In a gas turbine's accessory gearbox, this gear takes the drive from an upright shaft and turns the horizontal shaft that drives the fuel and oil pumps. It meshes at 90° with a straight bevel pinion of 20 teeth, module 1.5, 20° pressure angle and 8 mm face, and must turn at two thirds of the pinion's speed. Measured from the point where the two axes cross, it sits against a shoulder at 25 mm on a ground 12 mm shaft, which has one flat 5 mm from its axis; it carries 7.5 N m at 11,700 rpm in oil mist, and we need 24 a year.

Two thirds of the speed against 20 teeth means 30 teeth, so the pitch cone stands at 56.3°. The wheel is turned from 20MnCr5, its teeth are cut, and it is case-hardened for wear. At 11,700 rpm the 45 mm pitch circle runs at 27.6 m/s, too fast for straight bevel teeth left as cut and hardened, so they are ground last, and the pinion's must be too.

The tooth force is 7.5 N m / 19.2 mm = 390 N at mid-face. That gives roughly 100 MPa at the tooth root, so the 8 mm face is ample.

A flat alone would let the wheel sit off centre. I split the bore into two jobs. The first 6 mm from the back is round, 0.02 mm under the shaft, and centres the wheel. Beyond it the bore opens to 12.4 mm and keeps one flat with 0.05 mm of play, which only drives. An 18 mm hub brings the back face to the shoulder at 25 mm and so sets the mesh.

The model, in build123d:

```python
"""Bevel wheel, modelled with its shaft upright along Z: the two axes cross at the origin, and the back faces down."""

from math import acos, atan, cos, hypot, pi, radians, sin, tan
from build123d import *

PLAY = 0.05  # between the flats of bore and shaft
PRESS = 0.02
BEVEL_MODULE, BEVEL_PINION, BEVEL_WHEEL, BEVEL_FACE = 1.5, 20, 30, 8
WHEEL_BACK = 25
DRIVE_D, DRIVE_FLAT, DRIVE_SEAT = 12, 5, 6
TOWER_FLAT = 4


def outline(points, plane=Plane.XY):
    """A polygon; a third number rounds its corner."""
    with BuildSketch(plane) as sketch:
        Polygon(*[p[:2] for p in points], align=None)
        for u, v, radius in (p for p in points if len(p) == 3):
            fillet(sketch.vertices().sort_by_distance((u, v, 0))[0], radius)
    return sketch.sketch


def flatted(d, flat, plane):
    """A circle with one driving flat toward the plane's y."""
    with BuildSketch(plane) as sketch:
        Circle(d / 2)
        with Locations((0, flat)):
            Rectangle(d, d, align=(Align.CENTER, Align.MIN), mode=Mode.SUBTRACT)
    return sketch.sketch


def flank(module, teeth, root, tip, pressure, thinner):
    """Radius and half tooth angle at the root, and at three points of the involute."""
    pitch = module * teeth / 2
    base = pitch * cos(radians(pressure))

    def half(r):
        roll = acos(min(base / r, 1))
        return (pi * module / 2 - thinner) / (2 * pitch) + tan(radians(pressure)) - radians(pressure) - tan(roll) + roll

    start = max(base, root + 0.25 * module)
    return [(r, half(r)) for r in (root, start, (start + tip) / 2, tip)]


def toothed(points, teeth, plane):
    """All teeth of a wheel from one flank; a tooth stands on the plane's y."""
    def spot(k, index, side):
        r, half = points[index]
        angle = pi / 2 + 2 * pi * k / teeth + side * half
        return r * cos(angle), r * sin(angle)

    edges = []
    for k in range(teeth):
        edges += [Edge.make_line(spot(k, 0, -1), spot(k, 1, -1)),
                  Edge.make_three_point_arc(*(spot(k, i, -1) for i in (1, 2, 3))),
                  Edge.make_line(spot(k, 3, -1), spot(k, 3, 1)),
                  Edge.make_three_point_arc(*(spot(k, i, 1) for i in (3, 2, 1))),
                  Edge.make_line(spot(k, 1, 1), spot(k, 0, 1)),
                  Edge.make_line(spot(k, 0, 1), spot(k + 1, 0, -1))]
    return plane * Face(Wire(edges))


def closed(outside, inside=None):
    """The section between an outside and a bore, or the axis."""
    return [*outside, *reversed(inside or [(outside[0][0], 0), (outside[-1][0], 0)])]


def upright(section):
    return [(p[1], p[0], *p[2:]) for p in section]


def turn_upright(section, mode=Mode.ADD):
    """Revolves a section of (radius, z) about Z."""
    revolve(outline(section, Plane.XZ), Axis.Z, mode=mode)


def drive_socket(plane, d=DRIVE_D):
    return flatted(d + 0.4, (DRIVE_FLAT if d == DRIVE_D else TOWER_FLAT) + PLAY, plane)


def drive_bore(hub, length, way=1, d=DRIVE_D):
    """From the face of a gear's hub: a ground seat that centres it, and beyond this the flat that drives it."""
    with BuildSketch(hub) as seat:
        Circle((d - PRESS) / 2)
    extrude(seat.sketch, way * DRIVE_SEAT, mode=Mode.SUBTRACT)
    extrude(drive_socket(hub.offset(way * DRIVE_SEAT), d), way * (length - DRIVE_SEAT), mode=Mode.SUBTRACT)


def bevel_heel(teeth, mate, height):
    """Radius and z of a point on a bevel gear's back cone, by its height above the pitch circle."""
    cone = atan(teeth / mate)
    return BEVEL_MODULE * teeth / 2 + height * cos(cone), -BEVEL_MODULE * mate / 2 + height * sin(cone)


def bevel_blank(teeth, mate, back):
    """The turned outline, as (z, radius) from the back to the toe."""
    inner = 1 - BEVEL_FACE / hypot(*bevel_heel(teeth, mate, 0))
    tip, root = (bevel_heel(teeth, mate, height * BEVEL_MODULE) for height in (1, -2))
    return upright([(9, -back), (9, root[1] - 2), root, tip, (tip[0] * inner, tip[1] * inner)])


teeth = BEVEL_WHEEL
mate = BEVEL_PINION
back = WHEEL_BACK
bore = DRIVE_D

m, cone = BEVEL_MODULE, atan(teeth / mate)
virtual = m * teeth / 2 / cos(cone)
heel = [(*bevel_heel(teeth, mate, r - virtual), half / cos(cone))
        for r, half in flank(m, teeth / cos(cone), virtual - 1.25 * m, virtual + 1.1 * m, 20, 0.08 * m)]
with BuildPart() as bevel:
    loft([toothed([(r * level / z, half) for r, z, half in heel], teeth, Plane.XY.offset(level)) for level in (-back, -m * mate / 4)], ruled=True)
    turn_upright(upright(closed(bevel_blank(teeth, mate, back))), Mode.INTERSECT)
    drive_bore(Plane.XY.offset(-back), back, d=bore)

result = bevel.part
```
